This is the central housing of a micro servo, 5,000 a year: gears run on its upper face, the deck, and motor, sensor and circuit board sit below. Measured from the deck and the case centre, it holds a motor at x +5.85 (can 8 × 10 mm, 11.4 long, nose 3.6 × 0.6), a 0.98 mm gear pin at x +0.15 reaching 2.1 mm down, and at x −5.7 a 3.53 mm knurled bush, 1.2 long and flush, with an 8 mm square potentiometer under it whose corners are rounded by 2 mm, whose top is 1.7 mm down and whose nose is 2.6 mm across. The bush carries 52 N, axes must hold 0.03 mm, gear clusters start 0.2 mm (pin) and 1.35 mm (bush axis) above the deck, the first with a 9.66 mm wheel, four 1.2 mm screws pass at ±10.05, ±4.35, and covers meet it at the deck and 10.5 mm below, where a 10 mm wide, 0.8 mm board lies.

Three axes within 0.03 mm call for one piece that locates them all, so the deck carries bush, pin and motor nose. The mould is corrected until their centres hold this. Moulded PA6-GF30 suits 5,000 a year and stays stiff at 0.8 mm walls; the sides have 0.5° of draft from 23.2 × 11.8 mm at the lower joint.

The bush sits in a 3.5 mm hole against a shoulder, inside a 5.1 mm boss. Its 52 N spreads to 52 / (3.5 × 1.2) = 12 MPa. The motor's nose presses into a 3.57 mm hole, and a partition and two ribs hold the can's flats so that it can't turn. The pin stands in a blind hole with a rib beneath.

A small post and a crescent rise to 0.05 and 0.1 mm below the two clusters as thrust faces; the crescent is cut away where the first wheel turns. Lips 0.6 mm high centre the top cover. Further ribs bear on the potentiometer's sides and hold the board down. Two short posts guide the screws away from the motor.

The part in build123d (millimetres):

```python
"""Middle shell. Heights count from the servo's base, which puts the deck at z = 14.2; x and y count from the case centre."""

import math
from build123d import *

CASE_L, CASE_W, CORNER_R = 23.2, 11.8, 0.6  # at the lower seam, where it is widest
WALL, RIB_T, DRAFT = 0.8, 1, 0.5
Z_SEAM = 3.7
Z_DECK = 14.2
Z_UNDER_DECK = Z_DECK - WALL
CASE_BLEND = 0.3
SCREW_X, SCREW_Y, POST_R, POST_L = 10.05, 4.35, 1.15, 2
SCREW_HOLE = 1.3
LIP_H, LIP_PLAY, SEAT_PLAY = 0.6, 0.05, 0.15
MODULE = 0.3
FAST_LASH = 0.04
MOTOR_PINION = dict(teeth=7, shift=0.4, outside=2.91, backlash=0)
FIRST_WHEEL = dict(teeth=31, shift=-0.4, outside=9.66, backlash=FAST_LASH)
FIRST_PINION = THIRD_PINION = dict(teeth=8, shift=0.45, outside=3.24, backlash=0, seat=2.5, pilot=2)
SECOND_WHEEL = dict(teeth=31, shift=-0.45, outside=9.63, backlash=FAST_LASH)
CENTRES = MODULE * (FIRST_PINION["teeth"] + SECOND_WHEEL["teeth"]) / 2
X_OUT = -5.7
X_PIN = X_OUT + CENTRES
X_MOTOR = X_PIN + MODULE * (MOTOR_PINION["teeth"] + FIRST_WHEEL["teeth"]) / 2
THIN_WHEEL = 0.8
WHEEL_GAP, END_PLAY, RUN_PLAY, CASE_GAP = 0.35, 0.05, 0.02, 0.2  # end play takes up 0.2 of the gap between two wheels at most
PRESS = 0.03
LEAD_IN, SMALL_LEAD_IN = 0.3, 0.15
Z_FIRST = Z_DECK + CASE_GAP
Z_SECOND = Z_FIRST + THIN_WHEEL + WHEEL_GAP
PIN_BORE = 1
PIN_D = PIN_BORE - RUN_PLAY
Z_PIN = 12.1
BUSH_L = 1.2
DECK_BUSH_D = 3.5
MOTOR_AF = 8
NOSE_D = 3.6
Z_POT = 12.5
POT_W = 8
POT_H = 3
POT_NOSE_D = 2.6
GLUE_PLAY = 0.05
BOARD_W = 10
BOARD_T = 0.8
BOARD_RIBS_X, LEDGE = (-7.8, 0.2), 0.5
Z_PARTITION = 7
BASE = (Align.CENTER, Align.CENTER, Align.MIN)
SCREW_SPOTS = [(sx * SCREW_X, sy * SCREW_Y) for sx in (1, -1) for sy in (1, -1)]


def tan(degrees):
    return math.tan(math.radians(degrees))


def level(z):
    return Plane.XY.offset(z)


def rounded(corners, plane=Plane.XY):
    """A polygon whose corners are (x, y) or (x, y, radius)."""
    area = sum(a[0] * b[1] - b[0] * a[1] for a, b in zip(corners, [*corners[1:], corners[0]]))
    with BuildSketch(plane) as outline:
        Polygon(*[c[:2] for c in corners[::1 if area > 0 else -1]], align=None)
        for x, y, radius in (c for c in corners if len(c) == 3):
            fillet(outline.vertices().sort_by_distance((x, y, 0))[0], radius)
    return outline.sketch


def oblong(x0, x1, y0, y1, z):
    return rounded([(x0, y0), (x1, y0), (x1, y1), (x0, y1)], level(z))


def hanging(outline, depth, draft):
    """A level sketch extruded downward, narrowing by the draft."""
    with BuildPart() as prism:
        extrude(outline, depth, taper=draft)
        mirror(about=level(outline.center().Z), mode=Mode.REPLACE)
    return prism.part


def case_size(z, inset=0):
    less = 2 * (abs(z - Z_SEAM) * tan(DRAFT) + inset)
    return CASE_L - less, CASE_W - less


def case_outline(z, inset=0):
    with BuildSketch(level(z)) as outline:
        RectangleRounded(*case_size(z, inset), CORNER_R)
    return outline.sketch


wall_x, wall_y = (v / 2 for v in case_size(Z_UNDER_DECK, WALL / 2))
z_pot, motor_x0, motor_x1 = Z_POT - POT_H, X_MOTOR - MOTOR_AF / 2, X_MOTOR + MOTOR_AF / 2

def rib(x0, x1, y0, y1, z):
    """A rib that hangs from the deck down to z, with a lead-in at its end."""
    with BuildPart() as blade:
        add(hanging(oblong(x0, x1, y0, y1, Z_UNDER_DECK), Z_UNDER_DECK - z, DRAFT))
        chamfer(blade.edges().group_by(Axis.Z)[0], 0.12)
    return blade.part

with BuildPart() as shell:
    extrude(case_outline(Z_SEAM), Z_DECK - Z_SEAM, taper=DRAFT)

    with BuildPart(mode=Mode.SUBTRACT) as room:
        extrude(case_outline(Z_SEAM, WALL), Z_UNDER_DECK - Z_SEAM, taper=DRAFT)
        fillet(room.edges().group_by(Axis.Z)[-1], CASE_BLEND)
    for x, y in SCREW_SPOTS[2:]:  # short posts guide two case screws; the motor's can guides the others
        sx, sy = math.copysign(1, x), math.copysign(1, y)
        post = [(x - sx * POST_R, y - sy * POST_R, POST_R), (sx * wall_x, y - sy * POST_R), (sx * wall_x, sy * wall_y), (x - sx * POST_R, sy * wall_y)]
        extrude(rounded(post, level(Z_UNDER_DECK)), POST_L, dir=(0, 0, -1))
    add(rib(motor_x0 - WALL - 0.1, motor_x0, -wall_y, wall_y, Z_PARTITION))
    add(rib(X_OUT + POT_W / 2, motor_x0 - WALL / 2, -POST_R, POST_R, Z_PIN - END_PLAY - WALL))
    with Locations((X_OUT, 0, Z_POT)):  # boss for the deck bush, and seat of the potentiometer
        Cylinder(DECK_BUSH_D / 2 + WALL, Z_UNDER_DECK - Z_POT, align=BASE)
    add(rib(-wall_x, X_OUT - POT_W / 2, -RIB_T / 2, RIB_T / 2, z_pot))
    for side in (1, -1):
        add(rib(motor_x1, wall_x, side * 1.2, side * (1.3 + WALL), Z_PARTITION))
        add(rib(X_OUT - RIB_T / 2, X_OUT + RIB_T / 2, side * POT_W / 2, side * wall_y, z_pot))
        for x in BOARD_RIBS_X:
            add(rib(x - RIB_T / 2, x + RIB_T / 2, side * (BOARD_W / 2 - LEDGE - 0.1), side * wall_y, Z_SEAM + BOARD_T + SEAT_PLAY))

    # lips that centre the top cover, and the thrust faces of two clusters
    swept = FIRST_WHEEL["outside"] / 2 + CASE_GAP
    with BuildSketch(level(Z_DECK)):
        RectangleRounded(*case_size(Z_DECK, WALL + LIP_PLAY), CORNER_R)
        RectangleRounded(*case_size(Z_DECK, 2 * WALL + LIP_PLAY), CORNER_R, mode=Mode.SUBTRACT)
        with Locations(*SCREW_SPOTS):
            Rectangle(2 * POST_R + 0.6, 2 * POST_R + 0.6, mode=Mode.SUBTRACT)
        Rectangle(1.5 * swept, CASE_W, mode=Mode.SUBTRACT)
    extrude(amount=LIP_H, taper=4 * DRAFT)
    with BuildSketch(level(Z_DECK)):
        with Locations((X_OUT, 0)):
            Circle(DECK_BUSH_D / 2 + LEAD_IN + WALL)
            Circle(DECK_BUSH_D / 2 + LEAD_IN, mode=Mode.SUBTRACT)
        with Locations((X_PIN, 0)):
            Circle(swept, mode=Mode.SUBTRACT)
    extrude(amount=Z_SECOND - 2 * END_PLAY - Z_DECK)
    with Locations((X_PIN, 0, Z_DECK)):
        Cylinder(POST_R, Z_FIRST - END_PLAY - Z_DECK, align=BASE)

    with Locations((X_PIN, 0, Z_FIRST - END_PLAY)):
        CounterSinkHole(PIN_D / 2, PIN_D / 2 + SMALL_LEAD_IN, Z_FIRST - Z_PIN + END_PLAY, 90)
    with Locations((X_OUT, 0, Z_DECK)):
        CounterSinkHole(DECK_BUSH_D / 2, DECK_BUSH_D / 2 + SMALL_LEAD_IN, BUSH_L, 90)
    for x, z, d in ((X_OUT, Z_POT, POT_NOSE_D + GLUE_PLAY), (X_MOTOR, Z_UNDER_DECK, NOSE_D - PRESS)):
        with Locations(Location((x, 0, z), (180, 0, 0))):
            CounterSinkHole(d / 2, d / 2 + SMALL_LEAD_IN, Z_DECK - z, 90)
    with Locations(*[(x, y, Z_DECK) for x, y in SCREW_SPOTS]):
        Hole(SCREW_HOLE / 2, WALL + POST_L)

result = shell.part
```
